We need the cover for the back of a prosthetic palm, 25 a year. Positions are forward, toward the thumb and up, in mm from the centre of the wrist ring's face.

- It starts at a round platform, 43 across, whose end is centred on (16, 1, -1).
- It meets the palm-side cover flush, on a seam 9.5 up that dips to 3.2 between 61 and 69 forward, then runs at 7.8. The palm is 78 wide at the knuckles.
- The chassis top lies 10.5 up, with M2.5 threads at (69.5, 26), (64, -25) and (27, -9.5). A lug on its thumb side, from 83 to 95.2 forward, ends 7.4 up.
- Under it lies a circuit board with leads that loop up to 23.5 from 70 to 84 forward. It must be easy to reach.
- Knuckle pivots: (104.5, 28.5, 5), (109, 9.5, 7), (100, -9.5, 5), (92, -28.5, 5). Each housing is 16.4 wide and turns within a 19.7 radius.
- The thumb's cover turns about a line that runs forward, 17 toward the thumb and 0 up. Its back stays within a 10.2 radius. At the end of the swing the thumb stands out sideways, and a plate on top of its cover lies 10.7 from the line.

A 45 g camera is stuck on top, and a thin glove goes over everything.

This is a light shell with a free shape and close neighbours on every side. At 25 a year a mould does not pay, so it is sintered in PA12, with a wall of 1.5 mm.

Three posts, 7.4 mm across, reach down to the chassis. The screw heads sink into them onto a 2 mm floor, so nothing stands up under the glove, and three screws open the way to the board. At 70 mm forward the inside is about 3 mm above the highest lead. It is tighter at 84 mm forward and 35 mm toward the thumb, where the shell curves down to about 0.3 mm from a lead; that lead must be tucked inward before the cover goes on.

The front edge steps from finger to finger. Hollows of 20.1 mm radius and 17.2 mm width give each knuckle housing about 0.4 mm of clearance. Between the housings they leave tongues 1.8 mm wide, and only 0.9 mm where the front edge steps; these are the shell's weak spot. Between the knuckles the surface falls into valleys of 6 mm radius. At the thumb, a window of 11.5 mm radius leaves 1.3 mm round the turning cover, and 0.8 mm over its plate at the end of the swing. A radius of 11 mm would leave the plate only 0.3 mm, and sintering can be out by as much. The lower edge stands 0.1 mm above the seam line, but on the steep step at 69 to 70 mm forward that leaves only 0.02 mm square to the edge. Sintering can be out by 0.3 mm, so the two covers can still hold each other apart: the edge must be filed at fitting until all three posts sit on the chassis.

CAD program (build123d, mm):

```python
"""Fairing."""

import functools
import math
from bisect import bisect
from itertools import accumulate
from build123d import *

FINGERS = {"index": (104.5, 28.5, 5, 56), "middle": (109, 9.5, 7, 17), "ring": (100, -9.5, 5, 17), "little": (92, -28.5, 5, 17)}
FINGER_PITCH = 19
THUMB_Y, THUMB_X, THUMB_OUT = 17, 46, 21.5  # the swing axis; the flexion pivot along it and out from it
SWING_RANGE = (-10, 85)
BASE_SCREW_X = -THUMB_OUT
BASE_W = 9.2
BASE_DEEP = 10
HOOD_ROOM = 16.7
TAIL_BACK = BASE_SCREW_X - 4.5
CORNER = 1.6
KNUCKLE_W = 16.4
KNUCKLE_EDGE = 3.5
HOOD_SWEEP = 20.1
PLATFORM_X, PLATFORM_T, PLATFORM_R, PLATFORM_AT = 8, 8, 21.5, (1, -1)
PALM_X = PLATFORM_X + PLATFORM_T
WRIST_ROW = (PLATFORM_AT[0] - PLATFORM_R, PLATFORM_AT[0] + PLATFORM_R, PLATFORM_AT[1] - PLATFORM_R, PLATFORM_AT[1] + PLATFORM_R, (2, 2), PLATFORM_AT[1])
HAND = [(6, *WRIST_ROW), (PALM_X, *WRIST_ROW), (28, -24, 26, -21, 21, (2.5, 2.4), 1), (43, -30, 31.5, -16, 22.7, (3.2, 2.8), 4), (58, -35, 36, -12.5, 25.6, (3.8, 3.4), 6),
        (72, -38.5, 38.5, -10.5, 28.4, (4.4, 4.2), 7), (86, -39, 39, -10, 31, (4.8, 4.6), 7), (97, -39, 39, -9.6, 31.6, (4.8, 4.8), 7), (116, -39, 39, -9, 27, (4.8, 4.8), 7)]
COVER_WALL, SEAM = 1.5, 0.1
PARTING = [(0, 9.5), (57.5, 9.5, 2), (61.5, 3.2, 2.5), (69, 3.2), (70, 7.8), (130, 7.8)]  # the fairing's lower edge, x and z
PAD_TOP = -6.2
BROW = [(-2.5, PAD_TOP), (-5, -3.5), (-6, 3, 3), (-3, 6, 6), (0, 13, 20), (2.7, 22.6, 3), (-5, 33)]  # the covers' front edge, about a knuckle
CHASSIS_TOP = 10.5
SPINE_Y = (-15, -4)
HEAD_W = 36.8
LUG_X, LUG_HALF = (THUMB_X + BASE_DEEP + 1.2, THUMB_X + BASE_DEEP + 6.7), 5
FAIRING_SCREWS = [(69.5, 26), (64, -25), (27, -9.5)]
SIDE_LUG_X = (83, 95.2)
SIDE_LUG_Y = (37.05, 38.85)
BOSS_D = 7.4
BOSS_FLOOR = 2
RELIEF_END = 69
VALLEYS, VALLEY_R = [(107, 28.5, 11), (103, 29.5, 7), (95, 29.9, 2)], 6  # between the knuckles: x and z of the floor at the edge, and its fall
SHROUD_R = 10.2
WINDOW_PLAY, POCKET_PLAY, POCKET_OVER = 1.3, 1.2, 10  # round the thumb's turning cover, whose plate takes up 0.5 of the first; the last two are only defaults, and not used here


def section(x, y0, y1, z0, z1, n, mid, slope, side, bow=0, crown=0):
    """The outline across X at x: y0 to y1 wide at height mid, z0 to z1 high. n: 2 an ellipse, 3 full, 6 nearly square; (above, below) if they differ. Both halves lean in from mid by slope, the draft. bow curves it back on both sides of y = crown."""
    y, half, edges = (y0 + y1) / 2, (y1 - y0) / 2, []
    for high, power in zip((z1 - mid, z0 - mid), n if isinstance(n, tuple) else (n, n)):
        if abs(high) < 1e-6:
            edges.append(Edge.make_line((x, y1, mid), (x, y0, mid)))
            continue
        lean = min(slope * abs(high), 0.6 * half)
        turns = [k * math.pi / 400 for k in range(401)]
        rise = [abs(math.sin(t)) ** (2 / power) if 0 < k < 400 else 0 for k, t in enumerate(turns)]
        fine = [Vector(x, y + (half - lean * r) * math.copysign(abs(math.cos(t)) ** (2 / power), math.cos(t)), mid + high * r) for t, r in zip(turns, rise)]
        fine = [p - Vector(bow * (p.Y - crown) ** 2 / 2, 0, 0) for p in fine] if bow else fine
        run = [0, *accumulate((b - a).length for a, b in zip(fine, fine[1:]))]
        spots = [(bisect(run, s := run[-1] * k / 12) - 1, s) for k in range(1, 12)]
        points = [fine[0], *(fine[i] + (fine[i + 1] - fine[i]) * ((s - run[i]) / (run[i + 1] - run[i])) for i, s in spots), fine[-1]]
        ways = [Vector(0, -lean, way * high).normalized() * (run[-1] / 12) for way in (1, -1)]
        edges.append(Edge.make_spline(points, ways, parameters=list(range(13)), scale=False))
    return Wire([edges[side < 0], Edge.make_line((x, y0, mid), (x, y1, mid))] if side else edges)


def rounded(s, depth, how):
    """Rows that close the end s over depth: a "dome", a barrel about "y" or "z" (which narrows at its tip, for draft), or "flat" with an edge of that radius."""
    x, y0, y1, z0, z1, n, mid = s
    y, out = (y0 + y1) / 2, []
    for f in (0.12, 0.2, 0.3, 0.4, 0.5, 0.6, 0.7, 0.8, 0.87, 0.93, 0.97, 0.99, 1):
        fy, fz = {"dome": (f, f), "y": (1, f), "z": (f, 1 - (1 - f) ** 4 * 1.3), "flat": (1, 1)}[how]
        edge = abs(depth) * (1 - f) * (how == "flat")
        out.append((x + depth * (1 - math.sqrt(1 - f * f)), y + (y0 - y) * fy + edge, y + (y1 - y) * fy - edge, mid + (z0 - mid) * fz + edge, mid + (z1 - mid) * fz - edge, n, mid))
    return out


def eased(flat, steps, count):
    """Rows of numbers at even steps, on curves that pass through the given ones and never overshoot them: a loft through uneven sections bulges."""
    rates = [[(v - u) / h for u, v in zip(a, b)] for a, b, h in zip(flat, flat[1:], steps)]
    slopes = [rates[0], *([2 * p * q / (p + q) if p * q > 0 else 0 for p, q in zip(a, b)] for a, b in zip(rates, rates[1:])), rates[-1]]
    out = []
    for i in range(count):
        s, k = i * sum(steps) / (count - 1), 0
        while k < len(steps) - 1 and s > steps[k]:
            s, k = s - steps[k], k + 1
        t, h = s / steps[k], steps[k]
        out.append([(1 + 2 * t) * (1 - t) ** 2 * a + t * (1 - t) ** 2 * h * p + t * t * (3 - 2 * t) * b + t * t * (t - 1) * h * q for a, b, p, q in zip(flat[k], flat[k + 1], slopes[k], slopes[k + 1])])
    return out


def even(rows, least):
    flat = [(*r[:5], *(r[5] if isinstance(r[5], tuple) else (r[5], r[5])), r[6]) for r in rows]
    steps = [math.hypot(b[0] - a[0], max(abs(v - u) for u, v in zip(a[1:5], b[1:5]))) for a, b in zip(flat, flat[1:])]
    return [(*r[:5], (r[5], r[6]), r[7]) for r in eased(flat, steps, min(max(round(sum(steps) / 15), least), 40))]


def laid(rows, wall, start, end, past, least):
    rows = [(*r[:5], r[5] if len(r) > 5 else 2.5, r[6] if len(r) > 6 else (r[3] + r[4]) / 2) for r in rows]
    if wall:
        slope = lambda k, i: (rows[min(k + 1, len(rows) - 1)][i] - rows[max(k - 1, 0)][i]) / (rows[min(k + 1, len(rows) - 1)][0] - rows[max(k - 1, 0)][0])
        rows = [(r[0], *(r[i] + wall * math.hypot(1, slope(k, i)) * (1 if i % 2 else -1) for i in range(1, 5)), *r[5:]) for k, r in enumerate(rows)]
    for way, how in ((1, start), (-1, end)):
        first, rest = (rows[0], rows[1:]) if way > 0 else (rows[-1], rows[-2::-1])
        first = (first[0] + way * (wall if how else -past * bool(wall)), *first[1:])
        rows = ((rounded(first, way * max(how[0] - wall, 1), how[1]) if how else [first]) + rest)[::way]
    return even(rows, least)


def body(rows, wall=0.0, start=None, end=None, side=0, past=1.0, draft=0, at=Plane.XY, least=20):
    """A smooth solid along X through rows (x, y0, y1, z0, z1, n, mid); n and mid may be left off; mid = z0 (a flat bottom) is for solid bodies with square or dome ends only.
    start, end: (depth, "dome", "y", "z" or "flat") closes that end inside the first or last x, round or with an edge radius, and the next row lies further in than depth; None cuts it square and leaves it open.
    With wall: the room inside, which runs past an open end. side: 1 or -1 gives only what lies above or below mid; a room then reaches 1 past it, so that a half shell is the one less the other. at: where X, Y and Z lie. least: the fewest sections."""
    rows = [(*r[:6], r[6] - side * bool(wall)) for r in laid(rows, wall, start, end, past, least)]
    near = [(rows[max(k - 1, 0)], rows[min(k + 1, len(rows) - 1)]) for k in range(len(rows))]
    steep = [min(math.hypot(1, max(abs(b[1] - a[1]), abs(b[2] - a[2])) / (b[0] - a[0])), 4) for a, b in near]
    return Solid.make_loft([at * section(*r, math.tan(math.radians(draft)) * s, side) for r, s in zip(rows, steep)])


ON = (Align.CENTER, Align.CENTER, Align.MIN)


def outline(corners):
    """A flat shape through corners (x, y), or (x, y, radius) where one is rounded."""
    with BuildSketch() as flat:
        Polygon(*[c[:2] for c in corners], align=None)
        for x, y, *radius in corners:
            if radius:
                fillet(flat.vertices().sort_by_distance((x, y, 0))[0], radius[0])
    face = flat.face()
    return face if face.normal_at().Z > 0 else -face


def oblong(x0, x1, y0, y1, *radius):
    return outline([(x0, y0, *radius), (x1, y0, *radius), (x1, y1, *radius), (x0, y1, *radius)])


def disc(r, x=0, y=0):
    return Face(Wire.make_circle(r, Plane((x, y, 0))))


def side(y=0):
    """The plane of a side view, x and z; it faces -y."""
    return Plane.XZ.offset(-y)


def across(x):
    """The plane of a section, y and z; it faces +x."""
    return Plane.YZ.offset(x)


def chassis_plan():
    """The chassis from above: a spine from the wrist, and a head that steps back behind each knuckle."""
    front = [(x - HOOD_ROOM, y) for x, y, *_ in FINGERS.values()]
    steps = []
    for (xa, ya), (xb, _) in zip(front, front[1:]):
        steps += [(xa, ya - FINGER_PITCH / 2, CORNER), (xb, ya - FINGER_PITCH / 2, CORNER)]
    lug, (root, end), (inner, outer) = THUMB_Y + LUG_HALF, SIDE_LUG_X, SIDE_LUG_Y
    return [(PALM_X, SPINE_Y[0]), (PALM_X, SPINE_Y[1]), (LUG_X[0], SPINE_Y[1], 4.5), (LUG_X[0], lug, 1), (65, lug, 3.2), (65, 31, 2), (76, HEAD_W, 3), (root - 2, HEAD_W, 3.2), (root, outer, 1),
            (end, outer, 0.5), (end, inner, 0.5), (front[0][0], inner, CORNER), *steps, (front[3][0], -35, 1), (67, -35, 3), (58, -28, 4), (52, SPINE_Y[0], 6)]


@functools.cache
def hand_body(inset=0):
    return body(HAND, inset, past=0.5 if inset > 0 else -0.5)


def thumb_fan(half, over):
    """All that the shroud passes through as the thumb swings, about the swing axis."""
    at = lambda swing, out, aside: tuple(Vector(aside, -out).rotate(Axis.Z, swing))[:2]
    first, last = SWING_RANGE[0], SWING_RANGE[1] + over
    return outline([at(first, 0, -half), at(first, 45, -half), at((first + last) / 2, 70, 0), at(last, 45, half), at(last, 0, half)])


@functools.cache
def thumb_window(wall=0, play=POCKET_PLAY, over=POCKET_OVER):
    room, axis = SHROUD_R + play + wall, Pos(THUMB_Y, 0)
    with BuildPart() as window:
        with BuildSketch(across(PALM_X)):
            add(axis * thumb_fan(room, over))
            add(axis * disc(room - 0.05))
        extrude(amount=LUG_X[0] + wall - PALM_X)
    return window.part


@functools.cache
def beyond_knuckles(back=0):
    """What lies in front of the covers' edge, which steps from finger to finger."""
    with BuildPart() as front:
        for x, y, z, *_ in FINGERS.values():
            outer = 8 * (abs(y) > FINGER_PITCH)
            extrude(side(y + math.copysign(outer / 2, y)) * Pos(x - back, z) * outline([*BROW, (40, BROW[-1][1]), (40, BROW[0][1])]), (FINGER_PITCH + outer) / 2 + back, both=True)
    return front.part


def knuckle_rooms():
    """The sweep of each hood, and the base under it."""
    with BuildPart() as rooms:
        for x, y, z, *_ in FINGERS.values():
            with BuildPart() as drum:
                extrude(side(y) * disc(HOOD_SWEEP, x, z), KNUCKLE_W / 2 + 0.4, both=True)
                fillet(drum.edges().filter_by(GeomType.CIRCLE), KNUCKLE_EDGE)
                extrude(side(y) * oblong(x - 30, x + 30, z - 30, z + PAD_TOP), FINGER_PITCH, both=True, mode=Mode.SUBTRACT)
            extrude(Plane.XY.offset(z) * oblong(x + TAIL_BACK - 0.3, x + 10, y - BASE_W / 2 - 0.3, y + BASE_W / 2 + 0.3), -BASE_DEEP - 0.3)
    return rooms.part


def below_parting(lift):
    return side() * Pos(0, lift) * outline([*PARTING, (PARTING[-1][0], -40), (0, -40)])


def valleys(wall=0):
    """The hollows that run out between the knuckles."""
    with BuildPart() as hollows:
        for (_, y, *_), (x, z, fall) in zip(FINGERS.values(), VALLEYS):
            with Locations(Pos(x, y - FINGER_PITCH / 2, z) * Rot(0, fall, 0) * Pos(0, 0, VALLEY_R)):
                Cylinder(VALLEY_R + wall, 50, rotation=(0, -90, 0))
    return hollows.part


with BuildPart() as room:
    add(hand_body(COVER_WALL))
    for cut in (beyond_knuckles(COVER_WALL), valleys(COVER_WALL)):
        add(cut, mode=Mode.SUBTRACT)
    with Locations(*[(x, y, CHASSIS_TOP) for x, y in FAIRING_SCREWS]):
        Cylinder(BOSS_D / 2, 30, align=ON, mode=Mode.SUBTRACT)
with BuildPart() as fairing:
    add(hand_body())
    extrude(below_parting(SEAM), 50, both=True, mode=Mode.SUBTRACT)
    extrude(across(0) * oblong(-50, 50, -50, 50), PALM_X + SEAM, mode=Mode.SUBTRACT)
    for cut in (beyond_knuckles(), valleys(), room.part, thumb_window(0, WINDOW_PLAY, 0), knuckle_rooms()):
        add(cut, mode=Mode.SUBTRACT)
    with BuildSketch():
        add(outline(chassis_plan()))
        add(oblong(RELIEF_END, 100, HEAD_W, 40), mode=Mode.SUBTRACT)  # the side lug ends below the fairing
    extrude(amount=CHASSIS_TOP, mode=Mode.SUBTRACT)
    with Locations(*[(x, y, 40) for x, y in FAIRING_SCREWS]):
        CounterBoreHole(1.45, 2.5, 40 - CHASSIS_TOP - BOSS_FLOOR, 40 - CHASSIS_TOP)

result = fairing.part
```
